Protect a robot's control board from dust and dropped screws while all plugs stay usable; 300 a year. The board is 140 × 100 × 1.6 mm, 10 mm above a metal tray, held by M3 screws at (±65, ±45) and (0, ±45) from its middle. Plugs, by centre and size: (−60, 28) 14×10; (−46, −41) 22×14; (−60, 6) 10×9; (−48, 42), (−32, 42) 9×8; (−13, 42) 14×14; (18, 42), (36, 42) 11.5×8; (53, 42) 11.5×10; (60, 14) 8×16.5; (60, −20) 8×14; (−17, −42), (15, −42), (33, −42), (51, −42) 14×8. The lowest sockets are 7 mm tall. Parts needing 12 mm of height fill x −42 to −12, y 14.5 to 28; x 6 to 18, y 19 to 23; x −66 to −41, y −30 to −10. Others need 3.5 mm. A status lamp is at (13, 15.5).

A roof high enough for the tallest parts would bury the low sockets, and their plugs could only be pulled by the wires. So the roof lies just 3.5 mm above the board. With a 1.5 mm wall, its top is at 5 mm, and the 7 mm sockets stand 2 mm out of it. Three humps rise over the tall parts and give them 12 mm.

Fifteen openings, three humps and six bosses would need a mould, which 300 a year won't repay, and folded sheet can't form them. Sintered PA12 prints the whole box at no extra cost for the detail, and it insulates.

The skirt runs down past the board to 0.3 mm above the tray, so the bosses, not the rim, take the clamping. The same six screws hold board and cover. Openings at the size of their plugs, and rooms at the size of their parts, would leave no play. Sintered PA12 strays by about 0.3 mm, so such a cover could jam on the sockets. Openings and rooms are therefore 0.4 mm larger on every side, which leaves the humps side walls of 1.1 mm. The gap round each plug still stops any screw, but dust is far finer than 0.4 mm and would fall through. So a sheet of self-adhesive foam, 1 mm thick, which the model still lacks, must go on the roof, cut away round humps, screws and lamp. Its openings are cut 0.5 mm smaller than the plugs on every side, so it yields to the sockets and closes the gaps, and the lowest sockets still stand 1 mm out of it.

A 3.5 mm hole shows the lamp. Left open, it would let in dust and the shank of a dropped M3 screw, so it is filled with clear epoxy before the cover is fitted.

The part in FreeCAD (millimetres):

```python
"""Board cover, drawn from the middle of the board's underside, with z up. Boxes the board in, down to 0.3 mm above the tray; the board's screws hold it by its bosses. Its roof is low, so every plug stands out of it and is gripped by its housing."""

import FreeCAD as App
import Part
from FreeCAD import Vector

SIDES = (1, -1)  # the two signs, for places on both sides of the middle
CLEAR = {3: 3.4, 4: 4.5, 5: 5.5, 6: 6.6, 8: 9, 10: 11, 12: 13.5}  # ISO 273 clearance holes


def corners(across, along):
    return [(sx * across / 2, sy * along / 2) for sx in SIDES for sy in SIDES]


def grown(ranges, by):
    """A rectangle's two ranges, moved outward."""
    return [(low - by, high + by) for low, high in ranges]


def span(size, at=(0, 0)):
    """The two ranges of a rectangle from its size and its middle."""
    return [(m - v / 2, m + v / 2) for m, v in zip(at, size)]


def block(ranges, r, z0, z1):
    """An upright block with its corners rounded."""
    (x0, x1), (y0, y1) = ranges
    box = Part.makeBox(x1 - x0, y1 - y0, z1 - z0, Vector(x0, y0, z0))
    return box.makeFillet(r, [e for e in box.Edges if abs(e.Curve.Direction.z) > 0.5])


def rod(d, z0, z1, at=(0, 0)):
    """An upright cylinder."""
    return Part.makeCylinder(d / 2, z1 - z0, Vector(*at, z0))


BOARD = (140, 100)
BOARD_T = 1.6
BOARD_R = 3
BOARD_LIFT = 10
BOARD_HOLES = corners(BOARD[0] - 10, BOARD[1] - 10) + [(0, s * (BOARD[1] / 2 - 5)) for s in SIDES]
BOARD_PLUGS = {  # the middles of its connectors
    "24 V": (-60, 28), "lift": (-46, -41), "pump": (-60, 6), "left fan": (-48, 42), "right fan": (-32, 42), "safety": (-13, 42), "can in": (18, 42), "can out": (36, 42),
    "level": (53, 42),
    "load cell": (60, 14), "sonar 1": (-17, -42), "sonar 2": (15, -42), "sonar 3": (33, -42), "sonar 4": (51, -42), "sonar 5": (60, -20),
}
BOARD_OPENINGS = {**{name: (9, 8) for name in ("left fan", "right fan")}, **{f"sonar {n}": (14, 8) for n in (1, 2, 3, 4)}, "can in": (11.5, 8), "can out": (11.5, 8),
                  "24 V": (14, 10), "lift": (22, 14), "pump": (10, 9), "level": (11.5, 10), "safety": (14, 14), "load cell": (8, 16.5), "sonar 5": (8, 14)}  # the sizes of the plugs
BOARD_ROOM, BOARD_COVER_T = 3.5, 1.5  # the smallest header stands 2 above the cover, and its plug 4.8
BOARD_HUMPS, HUMP_ROOM = [((-42, -12), (14.5, 28)), ((6, 18), (19, 23)), ((-66, -41), (-30, -10))], 12  # over the capacitors, the converter, the programming pins and the lift's bridge
BOARD_PLAY = 0.4  # round each plug and tall part, as sintered PA12 strays by 0.3; a foam sheet on the roof, not modelled yet, must keep dust out of the gaps
BOARD_LED, LED_WINDOW = (13, 15.5), 3.5  # filled with clear epoxy before the cover is fitted

roof = BOARD_T + BOARD_ROOM
top = roof + BOARD_COVER_T
hump_roof = BOARD_T + HUMP_ROOM
room = grown(span(BOARD), 0.5)

p = block(grown(room, BOARD_COVER_T), BOARD_R + BOARD_COVER_T, 0.3 - BOARD_LIFT, top)
for hump in BOARD_HUMPS:
    p = p.fuse(block(grown(hump, BOARD_COVER_T), BOARD_COVER_T, roof, hump_roof + BOARD_COVER_T)).removeSplitter()
    p = p.cut(block(grown(hump, BOARD_PLAY), 0.5, roof, hump_roof))
p = p.cut(block(room, BOARD_R, -BOARD_LIFT, roof))
p = p.fuse([rod(7, BOARD_T, roof, place) for place in BOARD_HOLES]).removeSplitter()
p = p.cut([rod(CLEAR[3], BOARD_T, top, place) for place in BOARD_HOLES])
p = p.cut(rod(LED_WINDOW, roof, top, BOARD_LED))
p = p.cut([block(grown(span(size, BOARD_PLUGS[name]), BOARD_PLAY), 0.5, roof, top) for name, size in BOARD_OPENINGS.items()])

result = p.removeSplitter()
Part.show(result)
```
